- Replaceable wear lining for the barrel sections of a twin-screw extruder that have an opening on top, for feeding or venting.
- Datum: the section's rear end, midway between the screws; x runs forward, z up.
- Two screws, Ø21.7, turn at up to 600 rpm on axes at y ±9. The gap at the wall must be 0.1 to 0.2 mm.
- The steel barrel section is 124 mm long, with an oblong seat of 52 × 34 mm right through. Further liners butt against the front end and, except in the first section, against the rear; the bores must line up.
- The section's port, 40 × 30 mm with R8 corners, is centred at x 62. Vent inserts reach down through it to z 10; their noses are 39.7 mm long, fill only y −14.85 to −2, and are hollowed to clear the screw.
- A sprung thermocouple presses on the liner's top at x 26.
- Melt up to 300 °C, with abrasive additives.
- Three a machine, 120 a year.

Abrasive melt wears the bore, so the liner is D2, hardened, while the barrel section around it can stay ordinary steel.

Two Ø22 bores on 18 mm centres leave 0.15 mm around the screws. They run into each other, so the screws can mesh. Outside, the liner is an oblong of 52.02 × 34.02 mm. That leaves a 6 mm wall above, below and at both sides. The 0.02 mm of interference holds it in its seat only while the barrel is cool. By 300 °C the barrel section has outgrown the D2 by about 0.03 mm across the width and 0.02 mm in height, and the grip is gone. The oblong still keeps the liner from turning, and its neighbours hold it lengthwise, with about 0.07 mm of play for each liner. That play is a weak spot: hot, the liners no longer butt tightly, and melt creeps into the joints and chars. The ends must be scraped clean whenever the barrel is apart. The gap round it stays under 0.01 mm, which hardly slows the heat.

Hardening distorts the steel, so only the squared blank, its port and the starting holes are made soft. Afterwards the ends are ground to 124 mm, and a wire cuts the outside and the bores in one set-up. The bores then sit true to the seat and line up with those of the next liner.

The port, 40 × 30 mm with R8 corners, opens only the upper half. It starts at x 42, so the thermocouple at x 26 bears on solid wall.

CAD program (CadQuery, mm):

```python
"""Open liner."""

import cadquery as cq

PRESS = 0.02

SCREW_CENTRES = 18
LONG_Y, SHORT_Y = SCREW_CENTRES / 2, -SCREW_CENTRES / 2
BORE_D = 22
SEGMENT_L = 124
LINER = (52, 34)
STACK_Z = 30
PORT = (40, 30)


def port_opening(z0, z1, x=SEGMENT_L / 2):
    return (
        cq.Workplane("XY", origin=(x, 0, z0))
        .box(PORT[0], PORT[1], z1 - z0, centered=(True, True, False))
        .edges("|Z")
        .fillet(8)
    )


def make_liner(ported):
    liner = (
        cq.Workplane("YZ")
        .slot2D(LINER[0] + PRESS, LINER[1] + PRESS)
        .extrude(SEGMENT_L)
        .faces(">X")
        .workplane(origin=(0, 0, 0))
        .pushPoints([(LONG_Y, 0), (SHORT_Y, 0)])
        .hole(BORE_D)
    )
    if ported:
        liner = liner.cut(port_opening(0, STACK_Z))
    return liner


result = make_liner(True)
```
